- Holds a mains inlet and two cable glands at the rear of a medical robot's pedestal, 120 a year.
- Datum: the steel deck, and the outer face of the inlet panel.
- Two M4 threads in the deck lie 25 mm behind that face, 80 mm apart.
- The snap-in inlet is centred 45 mm above the deck. It needs an opening of 47.5 × 27.5 mm, and its clips catch 2 mm behind its flange.
- An M12 gland sits on each side of it, 35.5 mm from the middle, at the same height.
- The covers leave 100 mm of width.
- Plugging and unplugging: 60 N, square to the panel.
- Floor level: wet mopping and disinfectant.
- The inlet brings in 230 V and the earth. The deck is painted, and metal within reach of the user must be earthed.

The inlet's clips want a panel just under 2 mm, so the sheet is 1.9 mm. One bend makes the whole part: an upright face 96 mm wide and 78 high, and a 34 mm foot with two 4.5 mm holes. All openings are laser-cut in the flat, the gland holes at 12.2 mm.

The 60 N acts 45 mm up, 2.7 N m at the bend. Over the full width the section modulus is 96 × 1.9² / 6 = 58 mm³, so the stress is 47 MPa, far below the yield of 304. Stainless steel also stands mopping without a coat, so the cut edges round the mains opening can stay bare. The upper corners are rounded by 5 mm for the fitter's hands.

Two screws in a painted deck can't be counted on to earth the bracket, and a loose mains wire could then make the panel live. So the bracket has a third 4.5 mm hole, on the panel's middle line 70 mm above the deck, for an M4 earth screw of its own. Behind the panel its nut clamps the tag of a lead from the inlet's earth onto a toothed washer, which bites into the bare steel. The tag points sideways, clear of the inlet.

CAD program (build123d, mm):

```python
"""Inlet bracket, drawn upside down: z = 0 is the face that lies on the deck, -z is up, and y = 0 is the panel's outer face."""

from build123d import *

EAR_SHEET = 1.9
INLET_Z = 45
INLET_CUT = (47.5, 27.5)
INLET_BRACKET = (96, 78, 34)
GLAND_Y = 35.5
EARTH_Z = 70
CLEAR = {2: 2.4, 2.5: 2.9, 3: 3.4, 4: 4.5, 5: 5.5, 6: 6.6, 8: 9}


def bent_angle(outline, foot, holes):
    """An angle of sheet: its foot runs along y under z = 0, and the outline, in x and z, hangs from it."""
    t = EAR_SHEET
    with BuildPart() as angle:
        with BuildSketch(Plane.YZ):
            with BuildLine():
                CenterArc((2 * t, -2 * t), t, 90, 90)
                CenterArc((2 * t, -2 * t), 2 * t, 90, 90)
                Polyline((2 * t, 0), (foot[1], 0), (foot[1], -t), (2 * t, -t))
                Line((0, -2 * t), (t, -2 * t))
            make_face()
        extrude(amount=foot[0] / 2, both=True)
        with BuildSketch(Plane.XZ):
            add(outline)
        extrude(amount=t, dir=(0, 1, 0))
        with Locations(*holes):
            Hole(CLEAR[4] / 2, t)
    return angle.part


def inlet_face():
    width, height, _ = INLET_BRACKET
    with BuildSketch() as shape:
        with Locations((0, -2 * EAR_SHEET)):
            Rectangle(width, height - 2 * EAR_SHEET, align=(Align.CENTER, Align.MAX))
        fillet(shape.vertices().group_by(Axis.Y)[0], 5)
        with Locations((0, -INLET_Z)):
            RectangleRounded(*INLET_CUT, 1, mode=Mode.SUBTRACT)
            with Locations((GLAND_Y, 0), (-GLAND_Y, 0)):
                Circle(6.1, mode=Mode.SUBTRACT)
        with Locations((0, -EARTH_Z)):  # for the earth screw
            Circle(CLEAR[4] / 2, mode=Mode.SUBTRACT)
    return shape.sketch


INLET_FOOT = (INLET_BRACKET[0], INLET_BRACKET[2]), [(side * (INLET_BRACKET[0] / 2 - 8), INLET_BRACKET[2] - 9) for side in (1, -1)]

result = bent_angle(inlet_face(), *INLET_FOOT)
```
